Four screws hold a carbon propeller up against the hub of a drone's motor. Their heads must not dig into the carbon, and this part lies between.

- Propeller hub: 56 mm diameter, 22 mm thick, flat underneath.
- A 16 mm shaft passes through the centre and ends 3 mm below the hub.
- Screws: four M5 × 40 socket heads, 8.5 mm across, on a 40 mm circle. At least 10 mm of each must remain in the motor's hub.
- In flight, thrust presses the propeller upward, away from this part. It carries the screws' clamping force and, at rest, the propeller's 380 g.
- Turns at up to 3000 rpm and must not disturb the balance.
- Outdoors; 160 a year.

A bare screw head bears on only about 33 mm² of carbon. Through 3 mm of aluminium its force widens at about 30° to a circle of 12 mm, some 89 mm² of carbon or 2.7 times as much. The rest of the disc's 2,150 mm² carries little, but one disc under all four heads also keeps them from turning on the carbon.

The disc matches the hub at 56 mm, which leaves 3.75 mm outside each head. At 3 mm thick it ends level with the shaft and leaves 15 mm of each screw in the motor, three diameters. The centre hole is 16.4 mm, so the shaft centres the propeller and not the plate; the screw holes are 5.5 mm.

Every feature repeats each quarter turn, so the plate balances itself and can't go on wrongly. It is a flat profile in 6061-T6: laser-cut, tumbled to take off the edges, and anodised.

CAD program (FreeCAD, mm):

```python
"""Propeller plate."""

import math

import FreeCAD as App
import Part
from FreeCAD import Vector

SHAFT_PILOT_D = 16
PROP_HUB_D = 56
PROP_PCD = 40
PROP_PLATE_T = 3
CLEAR = {3: 3.4, 4: 4.5, 5: 5.5, 6: 6.6, 10: 11}


def holes(points, d, t):
    return [Part.makeCylinder(d / 2, t, Vector(x, y, 0)) for x, y in points]


def propeller_plate(t):
    plate = Part.makeCylinder(PROP_HUB_D / 2, t)
    angles = [math.radians(45 + 90 * i) for i in range(4)]
    bolts = [(PROP_PCD / 2 * math.cos(a), PROP_PCD / 2 * math.sin(a)) for a in angles]
    cuts = holes([(0, 0)], SHAFT_PILOT_D + 0.4, t)
    cuts += holes(bolts, CLEAR[5], t)
    return plate.cut(cuts)


t = PROP_PLATE_T

result = propeller_plate(t)
Part.show(result)
```
